A formed ABS cover, 3 mm thick, has to be held down on a steel deck plate with no screw showing from above. Four of these parts do it, two at the front and two at the rear, each standing between plate and cover. That makes 240 a year.

Take the plate's top as zero and measure inward from its front or rear edge. The cover's underside is 38 mm high at 32 mm from the edge, climbs evenly towards 53 mm at 55 mm, turns there with a 21 mm radius, and runs on level. At the front, a wall hangs from the cover 68 mm from the edge. The 3 mm plate has a 4.5 mm hole at 50 mm from the edge, reached from below.

The load is a hand pulling or leaning on the cover.

The part is a small upright wall whose top edge follows the cover's underside. ABS bonds well to the ABS cover, and a CNC router cuts that curve from 10 mm sheet with no mould. A laser won't do: ABS this thick melts and chars, and gives off hydrogen cyanide.

It runs from 32 to 68 mm from the plate's edge, so it takes in both the slope and the start of the level part, and ends at the hanging wall. The glue line is about 40 mm long and 10 mm wide, some 400 mm². The slope keeps the rib from slipping outward while the glue sets, but nothing in the cover sets its place along the plate's edge, and the 4.5 mm hole leaves a 4.2 mm screw only 0.15 mm each way. So the four ribs are first screwed to the deck plate, square to its edge, and the glue sets with the cover standing on them.

The foot stands flat on the plate. A 3.3 mm pilot hole, 16 mm deep, is drilled into that edge at 50 mm for a 4.2 mm thread-forming screw from below. The 10 mm thickness leaves over 3 mm of plastic on each side of the hole.

The part in CadQuery (millimetres):

```python
"""Deck rib, drawn lying on its side: y is the height over the plate's top, z runs through the thickness, and the plate's edge is at x = 80, with x falling inward."""

import math
import cadquery as cq

PILOT = 3.3
PILOT_DEPTH = 16
WALL = 3
BASE_R = 80
DECK_Z = 271
DECK_TOP = 327
DECK_EDGE = [(-0.6, -6, 0), (2.3, 23, 22), (54, DECK_TOP - DECK_Z, 24)]
DECK_RIB = (32, 68)
RIB_T = 10

# The rib's top runs a wall inside the deck: flat, then sloping down towards the plate's edge
(low_inset, low_y, _), (top_inset, top_y, top_r) = DECK_EDGE[1:]
slope = math.atan2(top_y - low_y, top_inset - low_inset)
x_in, x_out = BASE_R - DECK_RIB[1], BASE_R - DECK_RIB[0]
bend_x = BASE_R - top_inset - WALL * math.tan(slope / 2)
rib_top = top_y - WALL
outer_top = rib_top - (x_out - bend_x) * math.tan(slope)

result = (
    cq.Workplane("XY")
    .polyline([(x_in, 0), (x_out, 0), (x_out, outer_top), (bend_x, rib_top), (x_in, rib_top)])
    .close()
    .extrude(RIB_T)
    .edges("|Z and >Y")
    .edges(">X")
    .fillet(top_r - WALL)
    # pilot hole up into the rib's foot
    .faces("<Y")
    .workplane(origin=(BASE_R - sum(DECK_RIB) / 2, 0, RIB_T / 2))
    .hole(PILOT, PILOT_DEPTH)
)
```
